- This part joins the forearm of an unpowered arm prosthesis to its hand. It turns ±90° in the forearm and lets the hand tilt ±20°.
- Datum: the tilt axis, along y; z up the forearm.
- Forearm sleeve: bore 18.4 mm, mouth at z = 15. Two 3 mm pins cross it along x at y = ±7.6, z = 31.5. A 12 × 3 mm O-ring brakes the turn, squeezed to 2.4 mm under a shim at z = 38.4. A stop groove in the mouth, 3 mm deep, runs from the bore out to a radius of 11.8 mm and spans 204°, centred on +y.
- Hand's link: a hub 13.5 mm in diameter and 20 mm long on the tilt axis, with a tongue 8 mm thick that rises 15.5 mm and narrows from 12 to 3 mm.
- Tilt pin: 6 mm, its 12 mm head with flats 10 mm apart, from y = 10 to 15. Springs press a 12 mm washer on the front with 560 N.
- A 0.8 mm tendon runs down z and pushes the wrist together with up to 110 N.
- The hand bends about an axis 27 mm below the datum and slips there at 2.1 N·m, so a push on the knuckles, 80 mm further down, reaches 26 N. Yearly need: 40.

Two rotations, two brakes and a tendon meet here, in a shape with pockets from several sides. Printed PA12 gives that at 40 a year; only the pin's seat is reamed.

At the sleeve's mouth, 122 mm above the push of 26 N, the tongue's pocket still takes 9.7 × 8.6 mm out of the middle of the 18 mm shank, and leaves 515 of its 573 mm³: 3,200 N·mm / 515 mm³ = 6.2 MPa. A groove 12 mm in diameter hangs on the two cross pins. It lies near the top, where a third of that bending is left: 1,070 / 169 = 6.3 MPa. The shoulder stops 0.3 mm short of the sleeve, so the tendon's push can't crush the O-ring. A lug of ±12° runs in the sleeve's groove and ends the turn.

The two ears work differently. The front one is 4.5 mm thick and takes the springs: 560 N on 85 mm² is 6.6 MPa. The back one stands 0.3 mm clear of the hub, and the pin's head slides through it in a flatted hole. So the springs squeeze the hub and don't bend the ears.

The walls of the tongue's pocket lie where its flanks stand at ±20°, and end the tilt. A 3 mm bore with a funnel on top leads the tendon in.

The model, in OpenSCAD:

```openscad
// Wrist fork.

$fn = 96;

PLAY = 0.3;
SLIP = 0.2;
PIN_D = 6;
FLAT_HEAD = [12, 3];
HEAD_FLATS = 10;
SHANK_D = 18;
SHANK_TOP = 36;
SHANK_GROOVE = [12, 29, 33];
HUB_HALF = 10;
WRIST_EAR_Y = 14.5;
CROSS_NECK_HALF = 4;
WRIST_FORK_SIDE = [[0, 14.7], [10.5, 14.7], [16, 7, 6], [16, -4, 12], [11.5, -12], [HUB_HALF, -12], [HUB_HALF, 7.2, 1], [0, 7.2]];
CROSS_TONGUE = [[-6, 0], [6, 0], [1.5, 15.5], [-1.5, 15.5]];
TILT_PIN_HEAD = [FLAT_HEAD[0], 5];
WRIST_TILT = [-20, 20];
STOP_HALF = 12;
eps = 0.01;

groove_d = SHANK_GROOVE[0];
groove_low = SHANK_GROOVE[1];
groove_high = SHANK_GROOVE[2];
shoulder = WRIST_FORK_SIDE[0][1];
hub_top = WRIST_FORK_SIDE[7][1];

function xy(p) = [p[0], p[1]];
function unit(v) = v / norm(v);
function turned(points, degrees) =
    [for (p = points) [p[0] * cos(degrees) - p[1] * sin(degrees), p[0] * sin(degrees) + p[1] * cos(degrees)]];

// The arc of radius r that rounds the corner at p, between its neighbours a and b
function corner_arc(a, p, b, r) =
    let (back = unit(a - p), on = unit(b - p),
         half = acos(back * on) / 2,
         centre = p + unit(back + on) * r / sin(half),
         first = p + back * r / tan(half) - centre,
         start = atan2(first[1], first[0]),
         turn = (180 - 2 * half) * sign(cross(-back, on)),
         steps = ceil($fn * abs(turn) / 360))
    [for (i = [0:steps]) centre + r * [cos(start + turn * i / steps), sin(start + turn * i / steps)]];

// A face through corners [u, v] or [u, v, corner radius]
module outline(points) {
    n = len(points);
    polygon([for (k = [0:n - 1])
        each len(points[k]) > 2
            ? corner_arc(xy(points[(k + n - 1) % n]), xy(points[k]), xy(points[(k + 1) % n]), points[k][2])
            : [points[k]]]);
}

module both_halves() {
    children();
    mirror([1, 0]) children();
}

// An (x, z) outline extruded along Y
module slab_y(start, end) {
    translate([0, end, 0]) rotate([90, 0, 0]) linear_extrude(end - start) children();
}

// The section of a round with two flats
module flatted(d, flats, play = 0) {
    intersection() {
        circle(d = d + play);
        square([flats + play, 2 * d], center = true);
    }
}

module ears() {
    intersection() {
        rotate([90, 0, 90]) linear_extrude(20, center = true)
            both_halves() outline(WRIST_FORK_SIDE);
        slab_y(-20, 20)
            both_halves() outline([[0, 16], [9.5, 16], [9.5, -3, 10], [4, -12, 4], [0, -12]]);
        translate([0, 0, -15]) linear_extrude(31)
            hull() both_halves() polygon([[5.5, -17], [11, -11], [11, 11], [5.5, 17]]);
    }
}

module shank() {
    rotate_extrude()
        outline([[0, 10], [SHANK_D / 2, 10], [SHANK_D / 2, groove_low], [groove_d / 2, groove_low],
                 [groove_d / 2, groove_high], [SHANK_D / 2, groove_high], [SHANK_D / 2, SHANK_TOP, 0.5], [0, SHANK_TOP]]);
}

module stop_lug() {
    rotate(90 - STOP_HALF) rotate_extrude(angle = 2 * STOP_HALF)
        translate([8, shoulder - 3]) square([3.5, 6]);
}

module tongue_pocket() {
    left = turned(CROSS_TONGUE, WRIST_TILT[1]);
    right = turned(CROSS_TONGUE, WRIST_TILT[0]);
    slab_y(-CROSS_NECK_HALF - PLAY, CROSS_NECK_HALF + PLAY)
        polygon([left[0], right[1], right[2], [0, 17.5], left[3]]);
}

difference() {
    union() {
        ears();
        shank();
        stop_lug();
    }
    tongue_pocket();  // the tongue's pocket ends the tilt
    rotate_extrude()
        polygon([[0, 10], [1.5, 10], [1.5, SHANK_TOP - 3], [3, SHANK_TOP], [3, SHANK_TOP + eps], [0, SHANK_TOP + eps]]);
    slab_y(-20, 0) circle(d = PIN_D);
    translate([-10, -20, -10]) cube([20, 20 - WRIST_EAR_Y, 20]);  // the washer's seat
    // The pin's head slides through the back ear, which stands clear, and presses the hub on the front one
    translate([-10, 0, -15]) cube([20, HUB_HALF + PLAY, hub_top + 15]);
    slab_y(0, 20) flatted(TILT_PIN_HEAD[0], HEAD_FLATS, SLIP);
}
```
